In a hand-operated chuck, one disc turns between two bodies and drives three jaws at 120°. Depths (mm) run back from the front thrust floor.

- Jaw travel 7 per turn; grip must hold with the drive released.
- Jaw teeth: 3.3 thick, 7 apart, tips at depth 2.4; outer flank radius 24, inner 50. Load 8 kN a jaw. At the widest grip the innermost teeth stand at radii 29, 31.3 and 33.7.
- Front floor bears to radius 44.5; pocket diameter 97.
- Bearing stub: diameter 51.99, depth 6.4 to 14.4. Behind it a collar at 14.4, to radius 32.
- Fixed central hub: diameter 42. Chips must not reach the bearing.
- Three bevel pinions, axes at depth 21.4: 10 teeth, module 2.25, 22.5°, addendum 0.9 module plus 0.3 shift, radius 34 to 48.4. Ratio 4.2; tooth force 7.7 kN.
- 3,000 yearly.

Self-locking and jaw travel fix the spiral: 7 mm of pitch gives a lead angle under 3 degrees, well below the friction angle. Its ridge is 3.5 mm wide, leaving 0.2 mm of room for the jaw teeth. It makes 2.8 turns, so two loaded teeth remain in each jaw at the widest grip. Its flank radii lie between 24.8 and 47 mm, inside the 24 and 50 mm of the jaw teeth, so these fit at every turn.

Ratio 4.2 asks for 42 teeth on the back. A groove inside them lets the cutter run out. At the rim 3.3 mm of steel remains between tooth roots and spiral floor.

Both sets of teeth need a hard skin on a tough core: forged 16MnCr5, milled, case hardened and ground. The 52 mm bore has 0.01 mm of play, and the 14.34 mm thickness leaves 0.06 mm endwise. A lip reaches in over the bearing, 0.5 mm from the hub, against chips.

The model, in CadQuery:

```python
"""Scroll. z = 0 is the chuck's front face; the front thrust floor lies at z = -17.6, and depths run from it towards -z."""

from math import acos, atan2, cos, hypot, pi, radians, sin, tan
import cadquery as cq

SEAM_Z = -39
EDGE = 0.4
END_FLOAT = 0.06
POCKET_Z = -17.6
HUB_R = 21
HUB_GAP = 0.5
BEARING_R, BEARING_Z = 26, -24  # the scroll runs on the rear body's stub
COLLAR_Z = -32
SCROLL_R, PITCH, RIDGE_W, SPIRAL_START, SPIRAL_END, SPIRAL_Z = 48.25, 7, 3.5, 26, 1020, -20.7
CREST_Z, THRUST_Z, ROOT_FILLET, CREST_CHAMFER = POCKET_Z - END_FLOAT / 2, COLLAR_Z + END_FLOAT / 2, 0.5, 0.2
LIP_R, LIP_Z = HUB_R + HUB_GAP, BEARING_Z + HUB_GAP  # the lip covers the bearing
BOSS_R, RUNOUT_Z = 30.5, -28  # round the boss, a groove lets the bevel teeth run out
MODULE, PINION_TEETH, RING_TEETH, PRESSURE_ANGLE = 2.25, 10, 42, radians(22.5)
ADDENDUM, DEDENDUM, SHIFT, BACKLASH = 0.9, 1.15, 0.3, 0.2
TOE_R = 34  # inner end of the teeth


class Bevel:
    """One gear of the pair: axis z, cone apex at the origin, involute flanks on the back cone."""

    def __init__(self, teeth, mate, shift):
        self.cone, self.length = atan2(teeth, mate), MODULE * hypot(teeth, mate) / 2
        self.pitch = self.length * tan(self.cone)
        self.tip = self.pitch + (ADDENDUM + shift) * MODULE
        self.root = self.pitch - (DEDENDUM - shift) * MODULE
        self.gap = MODULE * (pi / 2 - 2 * shift * tan(PRESSURE_ANGLE)) + BACKLASH / 2
        self.back = cq.Plane(
            origin=(0, 0, self.length / cos(self.cone)),
            xDir=(cos(self.cone), 0, -sin(self.cone)),
            normal=(sin(self.cone), 0, cos(self.cone)),
        )
        self.tip_slope = tan(self.cone + atan2(self.tip - self.pitch, self.length))

    def flank(self, r):
        roll = acos(min(1, self.pitch * cos(PRESSURE_ANGLE) / r))
        half = self.gap / 2 / self.pitch + tan(roll) - roll - tan(PRESSURE_ANGLE) + PRESSURE_ANGLE
        return r * cos(half), r * sin(half)

    def section(self):
        foot = self.root + 0.35 * MODULE
        flank = [self.flank(foot + (self.tip - foot) * i / 5) for i in range(7)]
        mirrored = [(x, -y) for x, y in reversed(flank)]
        return (
            cq.Workplane(self.back)
            .spline(flank)
            .lineTo(self.tip + MODULE, flank[-1][1])
            .lineTo(self.tip + MODULE, mirrored[0][1])
            .lineTo(*mirrored[0])
            .spline(mirrored)
            .threePointArc((self.root, 0), flank[0])
            .wire()
            .val()
        )

    def tooth_gap(self):
        heel = self.section()
        return cq.Solid.makeLoft([heel.scale(by) for by in (0.7, 1.05)], True)


RING = Bevel(RING_TEETH, PINION_TEETH, -SHIFT)


def spiral(angle, beside=0):
    """A point of the ridge's centre line: tangent arcs of 60 degrees about the corners of a hexagon."""
    arc = angle // 60
    corner, r = radians(60 * arc + 120), spiral_radius(arc) + beside
    return (
        PITCH / 6 * cos(corner) + r * cos(radians(angle)),
        PITCH / 6 * sin(corner) + r * sin(radians(angle)),
    )


def spiral_radius(arc):
    return SPIRAL_START + PITCH * (arc + 0.5) / 6


def spiral_ridge(half=RIDGE_W / 2):
    ridge = cq.Workplane("XY", origin=(0, 0, SPIRAL_Z)).moveTo(*spiral(0, half))
    for a in range(0, SPIRAL_END, 60):
        ridge = ridge.threePointArc(spiral(a + 30, half), spiral(a + 60, half))
    ridge = ridge.tangentArcPoint(spiral(SPIRAL_END, -half), relative=False)
    for a in range(SPIRAL_END, 0, -60):
        ridge = ridge.threePointArc(spiral(a - 30, -half), spiral(a - 60, -half))
    ridge = ridge.tangentArcPoint(spiral(0, half), relative=False)
    return ridge.close().extrude(CREST_Z - SPIRAL_Z)


def turned(*outline):
    """A solid of revolution about z, from (radius, z) corners."""
    return cq.Workplane("XZ").polyline(outline).close().revolve(360, (0, 0, 0), (0, 1, 0))


scroll = turned(
    (LIP_R + EDGE, SPIRAL_Z), (LIP_R, SPIRAL_Z - EDGE), (LIP_R, LIP_Z), (BEARING_R, LIP_Z),
    (BEARING_R, THRUST_Z + EDGE), (BEARING_R + EDGE, THRUST_Z), (BOSS_R, THRUST_Z), (BOSS_R, RUNOUT_Z),
    (TOE_R, RUNOUT_Z), (TOE_R, SEAM_Z + TOE_R / RING.tip_slope),
    (SCROLL_R, SEAM_Z + SCROLL_R / RING.tip_slope), (SCROLL_R, SPIRAL_Z),
)
scroll = scroll.faces("|Z").faces(">Z[1]").edges().fillet(ROOT_FILLET)

tooth_gaps = (
    cq.Workplane("XY", origin=(0, 0, SEAM_Z))
    .polarArray(0, 0, 360, RING_TEETH)
    .eachpoint(RING.tooth_gap())
)
scroll = scroll.cut(tooth_gaps).union(spiral_ridge())

# the foot of the ridge, without the round rims of the plate
scroll = (
    scroll.edges()
    .filter(lambda e: abs(e.Center().z - SPIRAL_Z) < 1e-3 and not e.IsClosed())
    .fillet(ROOT_FILLET)
)
scroll = scroll.faces(">Z").edges().chamfer(CREST_CHAMFER)

result = scroll
```
